This part is cylinder and frame of a two-finger gripper on 7 bar air (10.5 bar proof), 1,500 a year. From its front face and central axis, it holds two 11.9 mm wide fingers on 4 mm pins at 11 mm, 15.5 mm to each side (240 N each, two M3 screws per pin, 21 mm apart), which need room back to 17 mm; an 8 mm rod with a 12 x 2.5 mm lip seal from 19 mm; a 12 mm press-in bush whose 16 mm flange seats at 25.8 mm; a piston for a 20 mm bore, its seal 20.7 mm across and working from 31.6 to 40.5 mm; and a 22 mm cap from 47.4 mm, with a circlip at 51.5 mm. Outside it needs a 22 mm rear recess 1.5 mm deep, round 4 mm switch seats, two M5 ports on one side, and M5 mounts: two opposite the ports at 32 mm, 17 mm apart, and two behind on a 32 x 18 mm diagonal.

The switch seats run straight from the finger slot to the rear, so they belong in an extruded section. 6063-T6 extrudes well and anodises for the piston ring to run on. The bar is sawn to 54 mm: the circlip groove ends at 52.5 mm, and the recess adds 1.5 mm.

A section of 46 x 26 mm leaves 3 mm of wall at the bore and 2 mm at the cap seat. At proof pressure that is 1.05 x 22/(2 x 2) = 6 MPa. The finger slot is 12 mm wide, for 0.1 mm of play, and 18 mm deep. A 1 mm wall behind it backs the rod seal.

Every seat grows toward the rear, so one chucking cuts them all in line. The front air passage enters at 28 mm, ahead of the seal's travel. The rear one enters a 21 mm relief, where the seal passes its edge without touching, and an 18 degree cone leads the seal into the bore. The rear port takes the corner that the diagonal mounts leave free.

The model, in CadQuery:

```python
"""Body."""

import math
import cadquery as cq

BODY_L, BODY_W, BODY_T = 54, 46, 26
BODY_R = 1  # long edges of the extrusion
EDGE = 0.3  # broken edges and lead-ins
SLOT_W, SLOT_DEPTH = 12, 18
GROOVE_MOUTH = 3  # keyhole groove for a round 4 mm cylinder switch
GROOVE_D, GROOVE_DEPTH = 4.2, 9  # the switch's seat
GROOVE_R = 0.4  # lips of the groove
PIVOT_X, PIVOT_Y, PIVOT_D = 11, 15.5, 4
SET_SCREW_PITCH = 21
MOUNT_X, MOUNT_PITCH = 32, 17  # M5 mounting threads (ISO 261) in the near side
MOUNT_DEPTH = 8
REAR_MOUNTS = [(16, 9), (-16, -9)]  # y, z of the M5 mounting threads in the rear face
REAR_MOUNT_DEPTH = 10
CLOSE_PORT, OPEN_PORT = (BODY_L - 26, 7.5), (BODY_L - 7.8, -7.5)  # x, z of the M5 ports (ISO 261) in the far side
PORT_DEPTH, PASSAGE_D = 6, 1.5  # the thread takes the 4 mm stud of an ISO 16030 M5 fitting down to its seal
M3, M4, M5 = 3, 4, 5
PITCH = {M3: 0.5, M4: 0.7, M5: 0.8}
TAP_DRILL = {d: d - pitch for d, pitch in PITCH.items()}
RUN_OUT = 3  # pitches drilled beyond a blind thread
DRILL_POINT = 118
THREAD_LEAD = 0.2  # countersink beyond the major diameter, a side
BORE = 20
RELIEF_D, RELIEF_L = 21, 2  # the opening port breaks in here, clear of the piston seal, which is 20.7 across
BORE_LEAD = 18  # angle of the cone from the relief into the bore
SEAL_LEAD = 30  # angle of the lead-ins for the rod seal and the cap's ring
ROD_HOLE = 8.5
FRONT_WALL = 1
ROD_SEAL_D = 12
ROD_SEAL_ROOM = 2.8
BUSH_D = ROD_SEAL_D
BUSH_L = 6
BUSH_FLANGE_T = 2
CAP_D = 22  # also the 22 H9 locating recess of the rear face
RECESS_DEPTH, RECESS_LEAD = 1.5, 0.4  # the mouth is wider than the cap's ring
CIRCLIP_T, CIRCLIP_GROOVE_D, CIRCLIP_GROOVE_W = 1, 23, 1.1  # DIN 472 22 x 1; the groove's inner flank is a lead-in
CAP_T = 4
CAP_PLAY = 0.1
CIRCLIP_X = BODY_L - RECESS_DEPTH - CIRCLIP_T
CAP_X = CIRCLIP_X - CAP_T
CAP_SEAT_X = CAP_X - CAP_PLAY
ROD_SEAL_X = SLOT_DEPTH + FRONT_WALL
BORE_FLOOR_X = ROD_SEAL_X + ROD_SEAL_ROOM + BUSH_L - BUSH_FLANGE_T


def lead_length(side, angle=SEAL_LEAD):
    """Length of a seal's lead-in that is so deep a side."""
    return side / math.tan(math.radians(angle))


def point_length(d):
    """Length of a twist drill's point."""
    return d / 2 / math.tan(math.radians(DRILL_POINT / 2))


def drilled_depth(d, depth):
    """Full-diameter depth of the tap drill under a blind thread."""
    return depth + RUN_OUT * PITCH[d]


def tapped_hole(d, depth, blind=True):
    """The room of a countersunk thread, from z = 0 down."""
    r, core, drilled = d / 2, TAP_DRILL[d] / 2, drilled_depth(d, depth)
    end = [(core, -depth), (core, -drilled), (0, -drilled - point_length(2 * core))] if blind else [(0, -depth)]
    return (
        cq.Workplane("XZ")
        .polyline([(0, 0), (r + THREAD_LEAD, 0), (r, -THREAD_LEAD), (r, -depth), *end])
        .close()
        .revolve(360, (0, 0), (0, 1))
        .val()
    )


def body_section():
    """The extruded section, width along y and thickness along z."""
    seat = BODY_W / 2 - GROOVE_DEPTH + GROOVE_D / 2
    lip = GROOVE_MOUTH / 2
    neck = seat + math.sqrt((GROOVE_D / 2) ** 2 - lip**2)
    section = cq.Workplane("YZ").rect(BODY_W, BODY_T).extrude(BODY_L).edges("|X").fillet(BODY_R)
    for side in (1, -1):
        groove = (
            cq.Workplane("YZ")
            .moveTo(side * (BODY_W / 2 + 1), lip)
            .lineTo(side * neck, lip)
            .threePointArc((side * (seat - GROOVE_D / 2), 0), (side * neck, -lip))
            .lineTo(side * (BODY_W / 2 + 1), -lip)
            .close()
            .extrude(BODY_L)
        )
        section = section.cut(groove)
    return section.edges("|X").filter(lambda e: abs(abs(e.Center().z) - lip) < 0.01).fillet(GROOVE_R)


half = BODY_W / 2
groove_x, relief_x = BODY_L - RECESS_DEPTH, CAP_SEAT_X - RELIEF_L
flank_x = groove_x - CIRCLIP_GROOVE_W

body = (
    cq.Workplane("YZ")
    .rect(BODY_W, BODY_T)
    .extrude(BODY_L)
    .edges("|X")
    .fillet(BODY_R)
    .cut(cq.Workplane("XY").box(SLOT_DEPTH, BODY_W, SLOT_W).translate((SLOT_DEPTH / 2, 0, 0)))  # finger slot
    .faces("<X or >X")
    .edges()
    .chamfer(EDGE)
    .intersect(body_section())  # sensor grooves
)

# rod hole, seat of seal and bush, bore, relief, cap seat and circlip groove
bore = (
    cq.Workplane("XY")
    .polyline([
        (SLOT_DEPTH, 0), (SLOT_DEPTH, ROD_HOLE / 2 + EDGE), (SLOT_DEPTH + EDGE, ROD_HOLE / 2), (ROD_SEAL_X, ROD_HOLE / 2),
        (ROD_SEAL_X, BUSH_D / 2), (BORE_FLOOR_X - lead_length(EDGE), BUSH_D / 2), (BORE_FLOOR_X, BUSH_D / 2 + EDGE),
        (BORE_FLOOR_X, BORE / 2), (relief_x - lead_length((RELIEF_D - BORE) / 2, BORE_LEAD), BORE / 2),
        (relief_x, RELIEF_D / 2), (CAP_SEAT_X, RELIEF_D / 2),
        (CAP_SEAT_X, CAP_D / 2), (flank_x - lead_length((CIRCLIP_GROOVE_D - CAP_D) / 2), CAP_D / 2),
        (flank_x, CIRCLIP_GROOVE_D / 2), (groove_x, CIRCLIP_GROOVE_D / 2),
        (groove_x, CAP_D / 2), (BODY_L - lead_length(RECESS_LEAD), CAP_D / 2),
        (BODY_L, CAP_D / 2 + RECESS_LEAD), (BODY_L, 0),
    ])
    .close()
    .revolve(360, (0, 0), (1, 0))
)
body = body.cut(bore)

for side in (1, -1):  # pivot holes, countersunk in both broad faces
    face = cq.Workplane(cq.Plane((PIVOT_X, 0, side * BODY_T / 2), (1, 0, 0), (0, 0, side)))
    body = (
        body.copyWorkplane(face)
        .pushPoints([(0, PIVOT_Y), (0, -PIVOT_Y)])
        .cskHole(PIVOT_D, PIVOT_D + 2 * EDGE, 90, BODY_T / 2)
    )
for side in (1, -1):  # set screw threads
    for z in (1, -1):
        plane = cq.Plane((PIVOT_X, side * half, z * SET_SCREW_PITCH / 2), (1, 0, 0), (0, side, 0))
        body = body.cut(cq.Workplane(obj=tapped_hole(M3, half - PIVOT_Y, blind=False).moved(cq.Location(plane))))
for z in (1, -1):
    plane = cq.Plane((MOUNT_X, -half, z * MOUNT_PITCH / 2), (1, 0, 0), (0, -1, 0))
    body = body.cut(cq.Workplane(obj=tapped_hole(M5, MOUNT_DEPTH).moved(cq.Location(plane))))
for y, z in REAR_MOUNTS:
    plane = cq.Plane((BODY_L, y, z), (0, 1, 0), (1, 0, 0))
    body = body.cut(cq.Workplane(obj=tapped_hole(M5, REAR_MOUNT_DEPTH).moved(cq.Location(plane))))
for x, z in (CLOSE_PORT, OPEN_PORT):
    plane = cq.Plane((x, half, z), (1, 0, 0), (0, 1, 0))
    body = body.cut(cq.Workplane(obj=tapped_hole(M5, PORT_DEPTH).moved(cq.Location(plane))))
    body = body.cut(cq.Workplane(plane).circle(PASSAGE_D / 2).extrude(-half))  # air passage into the bore

result = body
```
